This part joins a mower's blade disc to its motor shaft. Heights are from the face the disc is screwed against, positive toward the motor.

- Shaft: 8 mm in diameter, coming from above. A 12 mm collar faces down at +17 mm; the shaft ends at -2.2 mm with an M4 thread in its end. A flat 3 mm from the axis runs from the end up to +9.8 mm.
- Disc: plastic, 3 mm thick, centre hole 14.1 mm, three 4.4 mm holes on a 27 mm circle
- Motor screw heads hang down to +13.8 mm and leave a 29 mm circle free between them
- 2,900 rpm, 0.4 N m peak; a lost blade leaves 16 N of turning imbalance
- The disc must run true and come off without disturbing the shaft joint
- Wet cuttings all round

We need 20,000 a year.

True running decides the process. The hub is turned from aluminium 6061-T6, with bore, spigot and disc face cut in one chucking. Metal also keeps its clamping force where a plastic hub would creep.

The body runs from -2.5 to +17 mm. It ends 0.3 mm beyond the shaft, so a washer under an M4 end screw pulls the hub, not the shaft end, against the collar. An M4 cross hole takes a set screw onto the flat. The screw's flat point is 2.5 mm across, so a turning shaft presses on its edge, 1.25 mm off centre. At 0.4 N m the flat sees 0.4 / 0.00125 = 320 N, even with no help from the clamping, which is a light load for an M4 thread. The hole lies midway between two disc screws.

A 14 mm spigot centres the disc. The flange is 38 mm across and 7.5 mm thick, which gives the three M4 disc screws nearly two diameters of thread. Above it the hub narrows to a 16 mm neck that passes between the motor screw heads.

The part in CadQuery (millimetres):

```python
"""Blade hub. z = 0 is the face that the disc is screwed to. The end screw clamps it against the collar of the motor's shaft."""

import cadquery as cq

SHAFT_D = 8
HUB_D = 38
HUB_NECK = 16
HUB_T = 7.5
HUB_H = 17
HUB_PCD = 27
HUB_SPIGOT = 14
SPIGOT_L = 2.5


hub = (
    cq.Workplane("XZ")
    .polyline([
        (SHAFT_D / 2, -SPIGOT_L),
        (HUB_SPIGOT / 2 - 0.4, -SPIGOT_L),
        (HUB_SPIGOT / 2, 0.4 - SPIGOT_L),
        (HUB_SPIGOT / 2, 0),
        (HUB_D / 2, 0),
        (HUB_D / 2, HUB_T),
        (HUB_NECK / 2, HUB_T),
        (HUB_NECK / 2, HUB_H),
        (SHAFT_D / 2 + 0.5, HUB_H),
        (SHAFT_D / 2, HUB_H - 0.5),
    ])
    .close()
    .revolve(360, (0, 0, 0), (0, 1, 0))
)
hub = hub.cut(cq.Workplane("XY").polarArray(HUB_PCD / 2, 60, 360, 3).circle(2).extrude(HUB_T))  # M4
hub = hub.cut(cq.Workplane("YZ").center(0, HUB_T / 2).circle(2).extrude(HUB_D))  # M4, for the set screw

result = hub
```
